This part joins a gas-loaded cylinder to its three accumulators, and is rated for 450 bar of oil. Datum: the cylinder's axis.

- Behind it: the barrel, bore 63, outside 80, with a 77 mm spigot at its end. A flange on the barrel, 112 across and 20 thick, stays 3 mm back.
- In front: the rod's gland, with a 63 mm spigot 8 long and a flange 112 across and 12 thick.
- Ten M8×70 screws on a 96 mm circle draw gland, manifold and barrel flange together. At least 12 mm of thread must hold.
- Accumulators: 108 mm across, their shells 12 mm off the part and rounded there to a radius of 40, studs M18×1.5, parallel to the cylinder. Two lie behind, beside the barrel, and one in front, beside a bellows 94 across.
- A filling valve and a rupture disc, both M12×1.5, within easy reach.

Two per robot, 1,200 a year, in halls of up to 40 °C.

The shape is a disc with an arm up and an arm down, so it is sand cast flat in steel round one core, with draft from its middle plane. The faces are milled.

Thickness follows from the screws: 70 - 12 - 3 - 40 leaves 15 mm of thread. The bar is 36 wide.

One 10.5 mm gallery is drilled from each end into the bore. The filling valve closes the upper mouth and the rupture disc the lower, so no blind plugs are needed. The accumulators' ports meet these galleries, 108 mm above the axis and 130 below; the upper one clears the barrel by 14 mm, and its rounded end clears the barrel's flange by about 8.

At 450 bar the bore sees about 145 MPa away from the galleries' mouths, counting only the metal inside the screw circle. The 18 mm ports see about 77. The ten holes are turned so that the nearest lies 14.8 mm off the gallery's line, with 5 mm of steel between.

The barrel's spigot enters a 4 mm recess. O-rings in face grooves seal both sides.

The part in build123d (millimetres):

```python
"""Manifold. The cylinder's axis is Z, toward the rod; the rear face lies at z = 0, and Y is up."""

import math
from collections import namedtuple
from build123d import *

STOCK = 3  # machining stock on castings
LEAD_IN = 0.5
DRAFT = 1.2
PITCH = {3: 0.5, 4: 0.7, 5: 0.8, 6: 1, 8: 1.25, 10: 1.5, 12: 1.75, 16: 2, 20: 2.5}
DRILL_POINT = 140
X, Y, Z = Vector(1, 0, 0), Vector(0, 1, 0), Vector(0, 0, 1)
SIDES = (1, -1)  # the two ways along an axis
BALANCER_BORE = 63
MANIFOLD_THICK = 40
GLAND_D = 112
GLAND_CIRCLE = 96
GLAND_SCREWS = 10
BARREL_SEAT = 4
BARREL_PILOT = 77
FACE_GROOVE = (68, 74, 1.5)
ACCUMULATOR_UP, ACCUMULATOR_DOWN = 108, -130


def plane(at, up, x=None):
    """A plane through a point; unless told, its x lies along X, or along Y if it faces that way."""
    up = Vector(up).normalized()
    x = Vector(x) if x is not None else Y if abs(up.X) > 1e-6 else X
    return Plane(Vector(at), x - up * x.dot(up), up)


def polar(r, angle):
    return r * math.cos(math.radians(angle)), r * math.sin(math.radians(angle))


def circle_of(at, up, d, angles, start=0):
    """Points on a hole circle: so many evenly spaced, or at the angles listed."""
    if isinstance(angles, int):
        angles = [start + 360 * k / angles for k in range(angles)]
    return [plane(at, up).from_local_coords(polar(d / 2, a)) for a in angles]


def oblong(width, height, radius, where=Plane.XY):
    with BuildSketch() as sketch:
        if 2 * radius >= min(width, height):
            SlotOverall(max(width, height), min(width, height), rotation=90 * (height > width))
        else:
            RectangleRounded(width, height, radius)
    return where * sketch.sketch


def drafted(sketch, up, length, mode=Mode.ADD):
    """Carries a sketch away from the parting, with draft."""
    face = sketch.face()
    extrude(face if face.normal_at().dot(up) > 0 else -face, length, taper=DRAFT, mode=mode)


Cut = namedtuple("Cut", "kind name at up d depth cored pitch drilled size", defaults=(0, 0, 0, None))


def bore(name, at, up, d, depth, cored=None):
    """A round seat; the casting leaves stock on its wall, unless the cored diameter is given."""
    return [Cut("bore", name, Vector(at), up, d, depth, d - 2 * STOCK if cored is None else cored)]


def pad(name, at, up, width, height, radius=11, depth=STOCK):
    """An oblong face or pocket, finished at the point given."""
    return [Cut("pad", name, Vector(at) + up * depth, up, 2 * radius, depth, size=(width, height))]


def holes(name, spots, up, d, depth):
    return [Cut("drill", name, Vector(at), up, d, depth) for at in spots]


def tapped(name, spots, up, d, depth, pitch=None, drilled=None):
    pitch = pitch or PITCH[d]
    return [Cut("tap", name, Vector(at), up, d, depth, round(d - pitch, 1), pitch, drilled or depth + 3 * pitch) for at in spots]


def cutter(cut):
    """The room that a feature takes out."""
    where, r, core = plane(cut.at, cut.up), cut.d / 2, cut.cored / 2
    point = 1 / math.tan(math.radians(DRILL_POINT / 2))
    if cut.kind == "pad":
        return Solid.extrude(oblong(*cut.size, r, where).face(), cut.up * -cut.depth)
    if cut.kind == "spigot":
        ring = [(core - LEAD_IN, 0, 0), (r, 0, 0), (r, 0, -cut.depth), (core, 0, -cut.depth), (core, 0, -LEAD_IN)]
        return where * Solid.revolve(Face(Wire.make_polygon(ring)), 360, Axis.Z)
    if cut.kind == "notch":
        end, across = cut.at + cut.size, cut.up.cross(cut.size).normalized() * r
        vee = Face(Wire.make_polygon([end - across, end + across, end - cut.up * cut.depth]))
        return Solid.extrude(vee, cut.size * -2).fuse(*(Solid.make_cone(r, 0, cut.depth, Plane(cut.at + cut.size * s, across, -cut.up)) for s in SIDES))
    if cut.kind == "back":
        band = [(core, 0, 0), (r, 0, 0), (r, 0, -cut.depth), (core, 0, -cut.depth)]
        return where.location * Rot(0, 0, -cut.size) * Solid.revolve(Face(Wire.make_polygon(band)), 2 * cut.size, Axis.Z)
    if cut.kind == "groove":
        return Solid.extrude(Face(Wire.make_circle(r, where), [Wire.make_circle(core, where)]), cut.up * -cut.depth)
    if cut.kind in ("tap", "ream"):
        corners = [(r, 0), (r, -cut.depth), (core, -cut.depth), (core, -cut.drilled), (0, -cut.drilled - core * point * (cut.cored <= 25))]
    elif cut.kind == "bore":
        length, depth = cut.size or (LEAD_IN, LEAD_IN)
        corners = [(r + depth, 0), (r, -length), (r, -cut.depth), (0, -cut.depth)]
    else:
        corners = [(r, 0), (r, -cut.depth), (0, -cut.depth - r * point * (cut.kind == "drill"))]
    return where * Solid.revolve(Face(Wire.make_polygon([(u, 0, v) for u, v in [(0, 0), *corners]])), 360, Axis.Z)


def machine(cuts):
    for name in dict.fromkeys((cut.name, cut.kind) for cut in cuts):
        add([cutter(cut) for cut in cuts if (cut.name, cut.kind) == name], mode=Mode.SUBTRACT)


MANIFOLD_ENDS = [(0, ACCUMULATOR_UP + 30, MANIFOLD_THICK / 2), (0, ACCUMULATOR_DOWN - 30, MANIFOLD_THICK / 2)]
MANIFOLD_FACES = [(BARREL_SEAT, -Z), (MANIFOLD_THICK, Z)]
MANIFOLD_CUTS = [
    *pad("front face", (0, -11, MANIFOLD_THICK), Z, 130, 330, 41),
    *bore("mouth of the gland seat", (0, 0, MANIFOLD_THICK), Z, BALANCER_BORE, 1, BALANCER_BORE),
    *(Cut("groove", "O-ring groove", Z * z, up, FACE_GROOVE[1], FACE_GROOVE[2], FACE_GROOVE[0]) for z, up in MANIFOLD_FACES),
    *holes("gland screws", circle_of((0, 0, MANIFOLD_THICK), Z, GLAND_CIRCLE, GLAND_SCREWS), Z, 9, MANIFOLD_THICK + 1),
    *tapped("front port", [(0, ACCUMULATOR_DOWN, MANIFOLD_THICK)], Z, 18, 14, 1.5, 20),
    *pad("rear face", (0, -11, 0), -Z, 130, 330, 41),
    *bore("barrel seat", (0, 0, 0), -Z, BARREL_PILOT, BARREL_SEAT, BALANCER_BORE - 2 * STOCK),
    *bore("gland seat", (0, 0, BARREL_SEAT), -Z, BALANCER_BORE, MANIFOLD_THICK),
    *(c for at, s in zip(MANIFOLD_ENDS, SIDES) for c in pad("valve face", at, Y * s, 46, 56)),
    *tapped("rear ports", [(0, ACCUMULATOR_UP, 0), (0, ACCUMULATOR_DOWN, 0)], -Z, 18, 14, 1.5, 24),
    *(c for at, s in zip(MANIFOLD_ENDS, SIDES) for c in holes("oil gallery", [at], Y * s, 10.5, abs(at[1]) - 29) + tapped("valve thread", [at], Y * s, 12, 12, 1.5)),
]


def manifold_casting():
    with BuildPart() as manifold:
        with BuildSketch(Plane.XY.offset(MANIFOLD_THICK / 2)) as sketch:
            Circle(GLAND_D / 2 + 2)
            with Locations((0, (MANIFOLD_ENDS[0][1] + MANIFOLD_ENDS[1][1]) / 2)):
                Rectangle(36, MANIFOLD_ENDS[0][1] - MANIFOLD_ENDS[1][1] + 2 * STOCK)
            fillet(sketch.vertices(), 6)
        for s in SIDES:
            drafted(sketch.sketch, Z * s, MANIFOLD_THICK / 2 + STOCK)
        Cylinder(BALANCER_BORE / 2 - STOCK, 120, mode=Mode.SUBTRACT)
    return manifold.part


with BuildPart() as manifold:
    add(manifold_casting())
    machine(MANIFOLD_CUTS)

result = manifold.part
```
